The arm of a mast gripper is a box with two 31.75 mm side plates of 450 HB wear steel. An 88.9 mm tube crosses it and comes out through an 89 mm hole in each plate, ending 6.8 mm outside the plate's face. With the arm's pivot as datum, the tube's centre is at (-100, 110). The load twists the arm with up to 57 kNm, again and again, and the place where tube and plate meet needs strengthening from outside. A fixed wall passes 8.1 mm from the plate's face as the arm swings. A window in the plate starts above a line from (-176, 166) to (-112, 208), and its rim should stay free of welds. Eighty pieces a year, outdoors.

I put a collar round the tube on the outside of each plate. The wall leaves 8.1 mm, so the collar is 4.76 mm thick. The tube then stands 2 mm proud of it, which gives the seam a corner to lie in, still below the wall. But a 2 mm corner alone holds a seam with a throat of only 1.4 mm, less than half the 3 mm that is the least for a loaded fillet. So the hole has a 4 mm chamfer at 45° on the side away from the plate: the seam fills a groove and gets a throat of about 4 mm. The outline isn't symmetrical, so the chamfer makes the collars of an arm's two plates mirror images: of the eighty a year, forty get it on the face where the program has it and forty on the other. Round the hole the metal becomes 15% thicker, and the tube is tied to the plate over a wider path.

Its outline has five sides with rounded corners and leaves 10 to 14 mm of steel round the hole, and 6 to 10 mm outside the chamfer. Its upper edge runs nearly along the window and keeps about 30 mm away, so the collar's outer seam doesn't end at the window's rim, where cracks would start.

The hole is 89.1 mm, 0.2 mm over the tube, so the collar slides on after the tube is in place. S355 is enough and welds easily, but the 450 HB plate under it doesn't: it needs low-hydrogen filler and the preheat that its maker gives for 31.75 mm, or it may crack beside the seam. The collar is cut by laser, chamfered at the hole, tumbled and painted with the arm.

CAD program (FreeCAD, mm):

```python
"""Arm doubler."""

import math
import FreeCAD as App
import Part
from FreeCAD import Vector

T5 = 4.76
WELD_GAP = 0.2
STAY = (-100, 110)
STAY_D = 88.9
STAY_CHAMFER = 4  # the groove for the seam round the tube


def outline(*corners):
    """A polygon through (x, y); the third number rounds that corner."""
    points, arcs = [Vector(c[0], c[1], 0) for c in corners], []
    for k, (p, c) in enumerate(zip(points, corners)):
        a = (points[k - 1] - p).normalize()
        b = (points[(k + 1) % len(points)] - p).normalize()
        r, half = c[2], a.getAngle(b) / 2
        start = p + a * (r / math.tan(half))
        middle = p + (a + b).normalize() * (r / math.sin(half) - r)
        end = p + b * (r / math.tan(half))
        arcs.append((start, middle, end))
    edges = []
    for (start, middle, end), following in zip(arcs, arcs[1:] + arcs[:1]):
        edges.append(Part.Arc(start, middle, end).toShape())
        edges.append(Part.LineSegment(end, following[0]).toShape())
    return Part.Face(Part.Wire(edges))


face = outline((-172, 128, 6), (-130, 52, 10), (-72, 54, 10), (-32, 106, 10), (-78, 194, 6))
doubler = face.extrude(Vector(0, 0, T5))
doubler = doubler.cut(Part.makeCylinder((STAY_D + WELD_GAP) / 2, T5 + 2, Vector(*STAY, -1)))

# Away from the plate; the collar of the arm's other plate has it on the opposite face
rim = [e for e in doubler.Edges
       if isinstance(e.Curve, Part.Circle) and len(e.Vertexes) == 1 and e.CenterOfMass.z > T5 / 2]
doubler = doubler.makeChamfer(STAY_CHAMFER, rim)

result = doubler
Part.show(result)
```
